Children rest their hands in a steel bay in a kiosk's chest. Its sides and roof exist; floor and rear wall are wanted. Datum: underside of the torso's floor, middle of the chest's face; y inward, z up.

1. Between the sides there are 230 mm. The roof's underside is at z = 185, with 32 mm corners.
2. It lies on the torso's floor, z = 2, which carries a 250 N lean on the front edge. It begins behind the 4 mm chest panel.
3. The rear wall's outer face is at y = 156 and bears on two posts. These have 6.5 mm holes for M4 fastenings at x = ±86, z = 51.5 and 155.5. Nothing may show inside the bay.
4. It must cover holes in the torso's floor, up to 9 mm, at x = ±20, y = 18 and at x = 105, y = 57 and 77.
5. It is wiped out with disinfectant between children.
6. 600 a year.

Dirt would gather where floor and rear wall meet, so I make them one piece with a fold there instead of a seam. It is 1 mm DC01, laser cut, with the back bent up to a 1 mm inside radius. The sheet can be thin because it lies flat on the torso's floor, which takes the lean. Bare DC01 would rust under the disinfectant, so the bay is powder coated once it is welded.

The piece is 229.8 mm wide, and its upper corners are cut to 31.9 mm radius, so it slips into the sides and roof with 0.1 mm to weld. I cut no holes in it at all. M4 studs for the posts are welded to the rear face of the back, which keeps the inside smooth, and the unbroken floor shuts the holes beneath it.

The floor's front edge lies bare in the chest's opening, where children lean on it with up to 250 N. Left square, as the laser cuts it, its upper corner could cut a wrist, and the powder would lie thin on it. So I round that corner to 0.5 mm along the whole width before the bay is coated; the lower half of the 1 mm edge stays flat.

CAD program (FreeCAD, mm):

```python
"""Bay floor. Floor and back of the hand bay."""

import math

import FreeCAD as App
import Part
from FreeCAD import Vector

LIGHT = 1
STOUT = 2
CHASSIS_T = STOUT  # thickness of the torso's floor, on which this piece lies
LINER_T = LIGHT
SEAM = 0.1  # fit-up gap at a weld
CHEST = 4
BAY_HALF, BAY_TOP, BAY_R, BAY_DEPTH = 115, 185, 32, 155
BAY_BACK = BAY_DEPTH + LINER_T
SILL_R = 0.5  # upper corner of the floor's front edge, on which children lean

half = BAY_HALF - SEAM
top = BAY_TOP - SEAM


def line(a, b):
    """A straight edge of the section, between two (y, z) points."""
    return Part.makeLine(Vector(-half, *a), Vector(-half, *b))


def arc(centre, radius, start, end):
    """A round corner of the section, about a (y, z) centre; angles in degrees from +y."""
    points = []
    for angle in (start, (start + end) / 2, end):
        a = math.radians(angle)
        points.append(Vector(-half, centre[0] + radius * math.cos(a), centre[1] + radius * math.sin(a)))
    return Part.Arc(*points).toShape()


# The section of the bent sheet
inside_r = LINER_T
outside_r = inside_r + LINER_T
bend_y, bend_z = BAY_BACK - outside_r, CHASSIS_T + outside_r
floor_top = CHASSIS_T + LINER_T

section = Part.Wire([
    line((CHEST, CHASSIS_T), (bend_y, CHASSIS_T)),
    arc((bend_y, bend_z), outside_r, -90, 0),
    line((BAY_BACK, bend_z), (BAY_BACK, top)),
    line((BAY_BACK, top), (BAY_DEPTH, top)),
    line((BAY_DEPTH, top), (BAY_DEPTH, bend_z)),
    arc((bend_y, bend_z), inside_r, 0, -90),
    line((bend_y, floor_top), (CHEST + SILL_R, floor_top)),
    arc((CHEST + SILL_R, floor_top - SILL_R), SILL_R, 90, 180),
    line((CHEST, floor_top - SILL_R), (CHEST, CHASSIS_T)),
])
floor = Part.Face(section).extrude(Vector(2 * half, 0, 0))

# The two upper corners of the back are round
corners = [e for e in floor.Edges if e.CenterOfMass.z > top - 0.01 and abs(e.CenterOfMass.x) > half - 0.01]
floor = floor.makeFillet(BAY_R - SEAM, corners)

result = floor
Part.show(result)
```
